A small robot rests partly on a loose steel ball under its lower board. This housing guides the ball. Datum: the ball's centre when it stands on the floor, z up, x forward.

1. Ball: 12 mm across. It must roll freely and not drop out when the robot is lifted.
2. Board: underside at z 8.9, 1.6 mm thick, with 2.2 mm holes at y 8 and -8. The robot has two of these cups, front and rear; behind the rear one the board ends at x -5.6.
3. A separate thrust cap lies flush against the board above the ball: a disc 12.4 mm across and 1.5 mm thick, with ears 3 mm wide reaching x 6.7 and -6.7. It must not sink onto the ball.
4. A sensor stands 8 mm from the ball's vertical axis on one side in x.
5. Edges of 1 mm on the floor must pass underneath. They push the ball sideways with up to 3 N.
6. Indoor dust; no lubrication. 10,000 a year.

Steel has to slide here without oil, so the cup is moulded in acetal. The ball goes in from the board's side. The room is 12.4 mm across at the ball's middle, widens slightly upward and closes to 11.3 mm at the mouth, so a single core forms it and the 12 mm ball cannot fall through.

The lip ends at z -3, which is 3 mm above the floor and clear of a 1 mm edge. Outside, the cup is 15.4 mm across: 7.7 mm from the axis, just inside the sensor, with a wall of 1.4 mm.

Two pockets in the rim, 3.2 mm wide and 1.5 mm deep, carry the cap's ears flush with the top. Bosses at y 8 and -8 have 1.6 mm pilot holes, 5 mm deep, for tapping screws through the board. A 3 N push, 8.9 mm below the board, loads the pair with about 3.5 N where the board backs the whole rim, 7.7 mm from the axis. The rear cup tips about the board's edge, only 5.6 mm from the axis, and its pair takes about 4.8 N.

Four slots open the wall between the pockets and the bosses. They narrow downward at 3 degrees a side, where the core shuts off.

The part in CadQuery (millimetres):

```python
"""Caster cup."""

import math
import cadquery as cq

DRAFT = 0.6  # of the mouldings, degrees
SLOPE = math.tan(math.radians(DRAFT))
SHUT_OFF = 3  # edges along which a mould's core shuts on its cavity, degrees
PITCH = 2.54  # pin headers
PILOT_D = 1.6  # for 2 mm tapping screws


def grid(columns, rows, step_x=PITCH, step_y=PITCH):
    """Centred places, column by column."""
    return [((i - (columns - 1) / 2) * step_x, (j - (rows - 1) / 2) * step_y) for i in range(columns) for j in range(rows)]


TYRE_D = 43
AXLE_Z = TYRE_D / 2
MOTOR_H = 10
PCB_T = 1.6
LOWER_TOP = AXLE_Z - MOTOR_H / 2
LOWER_Z = LOWER_TOP - PCB_T
BALL_D, CUP_D, CUP_PLAY, CUP_LIP_Z = 12, 15.4, 0.2, -3
CUP_TOP = LOWER_Z - BALL_D / 2
CUP_SCREW_Y, CUP_BOSS_D, CUP_BOSS_H = 8, 4.6, 6
CUP_SLOTS, CUP_SLOT_W = 4, 2.8  # at the rim; they narrow downward
CAP_T = 1.5
CAP_EARS_L, CAP_EAR_W = 13.4, 3  # the ears rest in the cup's rim, and the board lies on the cap


def cup_room():
    """The ball's room; the origin is the ball's centre."""
    radius = BALL_D / 2 + CUP_PLAY
    mouth = math.sqrt(radius ** 2 - (CUP_LIP_Z + 0.5) ** 2)
    middle = math.asin((CUP_LIP_Z + 0.5) / radius) / 2
    return (
        cq.Workplane("XZ")
        .moveTo(radius, 0)
        .lineTo(radius + CUP_TOP * SLOPE, CUP_TOP)
        .lineTo(0, CUP_TOP)
        .lineTo(0, CUP_LIP_Z)
        .lineTo(mouth, CUP_LIP_Z)
        .lineTo(mouth, CUP_LIP_Z + 0.5)
        .threePointArc((radius * math.cos(middle), radius * math.sin(middle)), (radius, 0))
        .close()
        .revolve(360, (0, 0), (0, 1))
    )


def cap_seat():
    """The two pockets in the cup's rim."""
    ears = cq.Workplane("XY", origin=(0, 0, CUP_TOP)).rect(CUP_D, CAP_EAR_W + 0.2).extrude(-CAP_T)
    return (
        cq.Workplane("XY", origin=(0, 0, CUP_TOP))
        .circle(CAP_EARS_L / 2 + 0.05)
        .extrude(-CAP_T)
        .intersect(ears)
    )


def cup_slots():
    """The openings in the cup's wall, as deep as its bosses."""
    return (
        cq.Workplane("XY", origin=(0, 0, CUP_TOP))
        .polarArray(CUP_D / 2 - 1, 45, 360, CUP_SLOTS)
        .rect(3, CUP_SLOT_W)
        .extrude(-CUP_BOSS_H, taper=SHUT_OFF)
    )


bosses = (
    cq.Workplane("XY", origin=(0, 0, CUP_TOP))
    .slot2D(2 * CUP_SCREW_Y + CUP_BOSS_D, CUP_BOSS_D, 90)
    .extrude(-CUP_BOSS_H, taper=DRAFT)
)

cup = (
    cq.Workplane("XY", origin=(0, 0, CUP_TOP))
    .circle(CUP_D / 2)
    .extrude(CUP_LIP_Z - CUP_TOP, taper=DRAFT)
    .faces("<Z")
    .edges()
    .fillet(0.8)
    .union(bosses)
    .cut(cup_room())
    .cut(cap_seat())
    .cut(cup_slots())
    .copyWorkplane(cq.Workplane("XY", origin=(0, 0, CUP_TOP)))
    .pushPoints(grid(1, 2, step_y=2 * CUP_SCREW_Y))
    .hole(PILOT_D, CUP_BOSS_H - 1)
)

result = cup
```
